Two flat plates of phenolic laminate, each 3 mm thick, must be held 38 mm apart, face to face, in the body of a spraying drone. Twelve of these spacers do it, so we need 1,440 a year.

An M4 × 10 button-head screw comes through a 4.5 mm hole in each plate, on the spacer's axis. Each screw clamps with about 2 kN; keep the pressure on the laminate under 100 MPa. The plates' nearest edge is 12 mm from the axis. Pesticide drift and rain reach the part, and it should weigh little.

At 1,440 a year this is a job for bar stock on a lathe. Aluminium 6061-T6 is light, takes a clean thread and can be anodised against the spray.

The length is the gap, 38 mm. A 10 mm diameter leaves 3 mm of metal around an M4 thread and stays inside the plate's edge. With 0.5 mm chamfers, the end face is a ring from 4.5 to 9 mm, or 48 mm². The 2 kN clamp presses on it with 42 MPa.

The screw reaches 10 − 3 = 7 mm into the spacer. I tap 9 mm, so it never bottoms before it clamps. The two tapping drills go 11.1 mm deep and leave about 16 mm solid between them.

The model, in CadQuery:

```python
"""Short spacer."""

import cadquery as cq

LOWER_BAY = 38
PITCH = {3: 0.5, 4: 0.7, 6: 1}
SPACER_D, SPACER_THREAD = 10, 9


def tapped(body, face, size, depth):
    """A blind thread, drilled three pitches deeper."""
    return (
        body.faces(face)
        .workplane(origin=(0, 0, 0))
        .cboreHole(size - PITCH[size], size, depth, depth + 3 * PITCH[size])
    )


length = LOWER_BAY

part = cq.Workplane("XY").circle(SPACER_D / 2).extrude(length).edges("%CIRCLE").chamfer(0.5)
for face in ("<Z", ">Z"):
    part = tapped(part, face, 4, SPACER_THREAD)

result = part
```
